Last step in the drive of a mower's wheel, this sprocket takes an ISO 08B-1 chain of 70 links from a 12-tooth sprocket whose shaft is 272 mm away, and should slow it as much as that chain allows; the axle can move 1 mm closer and 4 mm farther. It sits on a hub with a 46 mm boss, 7 mm long, and three M10 threads on a 90 mm circle, and passes 182 Nm. A tool hole of 10 mm in the hub, 36 mm from the centre and midway between two of the threads, must stay open. The case around it has 92 mm inside radius and is packed with grease.

The chain's length sets the tooth count. With 40 teeth the loop needs 69.8 links, so 70 fit with a little slack; 41 teeth would need 70.3, more than the 1 mm of movement can give back. Forty teeth slow the shaft 3.33 times.

At the pitch radius of 80.9 mm, 182 Nm pulls the chain with 2.25 kN. The tips reach 84.4 mm, inside the case.

A flat disc is enough, because the hub supplies boss and keyways. It is laser-cut from 6 mm C45, teeth and all, and 6 mm enters the chain's 7.75 mm inner width freely. C45 wears better than mild steel.

The 46.2 mm bore centres it on the hub's boss. Three 10.5 mm holes take the bolts, and a 10 mm hole continues the hub's tool hole.

The model, in CadQuery:

```python
"""Wheel sprocket."""

import math
import cadquery as cq


def sin(angle):
    return math.sin(math.radians(angle))


def cos(angle):
    return math.cos(math.radians(angle))


AXLE_PCD = 72
HUB_BOSS = 46
WHEEL_PCD = 90
KEY_WAY_IN = [(0, AXLE_PCD / 2)]  # through this hole in sprocket and hub a hexagon key reaches the screws of the axle housing
CHAIN_PITCH = 12.7
ROLLER_R = 4.3
TIP = 3.5
WHEEL_TEETH = 40
SPROCKET_T = 6


def pitch_r(teeth):
    return CHAIN_PITCH / 2 / sin(180 / teeth)


def toothed_disc(teeth, thickness):
    r = pitch_r(teeth)
    seat = 60 - 45 / teeth
    # the gap is drawn about the roller's centre
    x, y = -ROLLER_R * cos(seat), ROLLER_R * sin(seat)
    flank = (x + 9 * sin(seat), y + 9 * cos(seat) * 0.72)
    gap = (
        cq.Workplane("XY")
        .moveTo(x, -y)
        .threePointArc((-ROLLER_R, 0), (x, y))
        .lineTo(*flank)
        .lineTo(flank[0], -flank[1])
        .close()
        .extrude(thickness)
        .val()
    )
    gaps = cq.Workplane("XY").polarArray(r, 0, 360, teeth).eachpoint(lambda loc: gap.moved(loc))
    return cq.Workplane("XY").circle(r + TIP).extrude(thickness).cut(gaps)


sprocket = (
    toothed_disc(WHEEL_TEETH, SPROCKET_T)
    .faces(">Z")
    .workplane(origin=(0, 0, 0))
    .tag("top")
    .hole(HUB_BOSS + 0.2)
    .workplaneFromTagged("top")
    .polarArray(WHEEL_PCD / 2, 30, 360, 3)
    .hole(10.5)
    .workplaneFromTagged("top")
    .pushPoints(KEY_WAY_IN)
    .hole(10)
)

result = sprocket
```
